Job: give two belt-tightening screws something to pull against, inside the top edge of the hull.

Take x = 0 at the motor's centre line and y inward from the hull's outer face. The hull wall is 4.76 thick. A flange 6.35 thick runs along its top and reaches in to y = 20; your piece goes against its underside. The flange is countersunk from above for M5 screws at x = ±13, y = 13.

The tightening screws are M5, vertical, at x = ±30, y = 28.5, with 15 mm washers. They are turned from above through the hull's opening and together pull down with 750 N. The motor assembly they lift can shift 2.2 mm fore and aft while it is being set. There are 20 mm of free height below the flange. Four a year.

The pull acts inboard of the flange, so the piece is a short cantilever. It is a flat T, laser cut from 6.35 mm 5052 and tapped.

The stem, 44 mm wide, lies under the flange from y = 7 and carries two M5 threads. The head, 86 mm wide, runs from y = 19 to 38 and takes the tightening screws. Their washers clear the flange's edge by 1 mm, so a key reaches them from above.

The weakest section is at the two threads: 750 N × 15.5 mm = 11,600 N mm on 34 mm of remaining width, which is 51 MPa.

The screw holes are slots, 11 × 6.6 mm, long in the fore-and-aft direction. An M5 screw can move 3 mm either way in them, more than the 2.2 mm that the motor shifts.

The part in OpenSCAD (millimetres):

```openscad
// Tension bar.

$fn = 96;

RIM_T = 6.35;
POSTS = [[0, -44], [-30, 24], [30, 24]];
DRAW_Y = 28.5;
DRAW_SLOT = [11, 6.6];
TENSION_SCREWS = [[-13, 13], [13, 13]];
TENSION_BAR = [[22, 7], [22, 19], [43, 19], [43, 38]];
DRAW_SCREWS = [for (i = [1, 2]) [POSTS[i].x, DRAW_Y]];
eps = 0.01;

module holes(d, z0, z1, at = [[0, 0]]) {
    for (p = at)
        translate([p.x, p.y, z0 - eps])
            cylinder(d = d, h = z1 - z0 + 2 * eps);
}

// Polygon with its inner and outer corners rounded to radius r
module outline(points, r) {
    offset(r = r)
        offset(r = -2 * r)
            offset(delta = r)
                polygon(points);
}

module slot(length, width) {
    hull()
        for (side = [-1, 1])
            translate([side * (length - width) / 2, 0])
                circle(d = width);
}

difference() {
    linear_extrude(RIM_T)
        outline(concat(
            TENSION_BAR,
            [for (i = [len(TENSION_BAR) - 1 : -1 : 0]) [-TENSION_BAR[i].x, TENSION_BAR[i].y]]
        ), 3);

    for (at = DRAW_SCREWS)
        translate([at.x, at.y, -eps])
            linear_extrude(RIM_T + 2 * eps)
                slot(DRAW_SLOT[0], DRAW_SLOT[1]);

    holes(5, 0, RIM_T, TENSION_SCREWS);
}
```
